Design the right side wall of a tower shell that rises 500 mm with a lifting head.

Datums: centre plane, tower front, floor (head lowered).

- A fixed casing inside has its faces 442 mm from centre and 817 mm behind the front. Keep 8 mm clear.
- A fixed plinth ends 190 mm up. Leave 25 mm for fingers after 8 mm of overrun.
- The carriage's edge is 392 mm from centre, flush with the front.
- Two M8 posts, 120 and 70 mm back and 800 and 1,040 mm up, end 446 mm from centre. Pads 6 mm thick, welded to the wall's inside at 452 mm, rest on them.
- A control niche takes the front 267 mm from 1,182 mm up.
- The roof's underside is at 1,507 mm. From 480 mm back it falls at 30° to a rounded shoulder.
- A rear panel is screwed on 430 mm from centre, at 750, 950 and 1,150 mm, 830 mm back.
- 20 a year.

One sheet can form the side, the front strip and the rear edge, so I laser-cut and bend 3 mm DC01. The two upright bends stiffen the tall wall, and they leave no corner seams.

The side stands 455 mm from centre, with 10 mm between its inner face and the casing. Its lower edge is at 223 mm: the plinth's 190 plus 25 for a finger and 8 for overrun. The front strip ends 2 mm short of the carriage.

At the rear a 45 mm return carries three 8.7 mm holes for clinch nuts, since 3 mm sheet is too thin for a durable M6 thread. Two 9 mm holes meet the posts. Above 1,182 mm only the part behind the niche continues upward, cut to the roof's slope and shoulder so that it can be welded beneath it.

The part in CadQuery (millimetres):

```python
"""Right cover."""

from math import cos, radians, tan
import cadquery as cq

SHEET = 3
CLEAR = {3: 3.4, 4: 4.5, 5: 5.5, 6: 6.6, 8: 9, 10: 11, 12: 13.5, 16: 17.5}
FINGER = 25  # least gap that crushes no finger, ISO 13854
RUN_OUT = 8
TOWER_HALF, TOWER_D, TOWER_TOP, PLINTH_TOP = 455, 830, 1510, 190
SHELL_Z = PLINTH_TOP + FINGER + RUN_OUT  # the wall's lower edge
ROOF_UNDER = TOWER_TOP - SHEET
SLOPE_Y, SLOPE, SHOULDER_R = 480, 30, 150
NICHE_FOOT = (395, 1185)
NICHE_D = 267
NICHE_Z = NICHE_FOOT[1] - SHEET
BACK_SCREW_X = 430
BACK_SCREW_Z = (750, 950, 1150)
CLINCH_HOLE = 8.7
CARRIAGE_HALF = 392
COVER_POSTS = ((120, 800), (70, 1040))

# The wall, with its front and back flanges
wall = (
    cq.Workplane("XY", origin=(0, 0, SHELL_Z))
    .polyline([
        (CARRIAGE_HALF + 2, 0),
        (TOWER_HALF, 0),
        (TOWER_HALF, TOWER_D),
        (BACK_SCREW_X - 20, TOWER_D),
        (BACK_SCREW_X - 20, TOWER_D - SHEET),
        (TOWER_HALF - SHEET, TOWER_D - SHEET),
        (TOWER_HALF - SHEET, SHEET),
        (CARRIAGE_HALF + 2, SHEET),
    ])
    .close()
    .extrude(NICHE_Z - SHELL_Z)
    .edges("|Z and >>X[-2]").fillet(SHEET)
    .edges("|Z and >X").fillet(2 * SHEET)
)

# The crown, which fits under the sloping roof sheet
slope = radians(SLOPE)
drop = SHEET / cos(slope)  # the roof sheet's upright thickness on the slope
shoulder_y = TOWER_D - SHEET
shoulder_z = TOWER_TOP - drop - (shoulder_y - SLOPE_Y) * tan(slope)
ridge_y = SLOPE_Y - (drop - SHEET) / tan(slope)
mid_x = TOWER_HALF - SHEET / 2
crown = (
    cq.Workplane("YZ", origin=(TOWER_HALF - SHEET, 0, 0))
    .polyline([
        (NICHE_D, NICHE_Z),
        (shoulder_y, NICHE_Z),
        (shoulder_y, shoulder_z),
        (ridge_y, ROOF_UNDER),
        (NICHE_D, ROOF_UNDER),
    ])
    .close()
    .extrude(SHEET)
    .edges(cq.selectors.NearestToPointSelector((mid_x, shoulder_y, shoulder_z)))
    .fillet(SHOULDER_R - SHEET)
    .edges(cq.selectors.NearestToPointSelector((mid_x, ridge_y, ROOF_UNDER)))
    .fillet(SHEET)
    .intersect(cq.Workplane("XY").box(TOWER_HALF, TOWER_D - 2 * SHEET, TOWER_TOP, centered=False))
)

post_holes = (
    cq.Workplane("YZ", origin=(TOWER_HALF - SHEET, 0, 0))
    .pushPoints(COVER_POSTS)
    .circle(CLEAR[8] / 2)
    .extrude(SHEET)
)
back_holes = (
    cq.Workplane("XZ", origin=(0, TOWER_D, 0))
    .pushPoints([(BACK_SCREW_X, z) for z in BACK_SCREW_Z])
    .circle(CLINCH_HOLE / 2)
    .extrude(SHEET)
)

result = wall.union(crown).cut(post_holes).cut(back_holes)
```
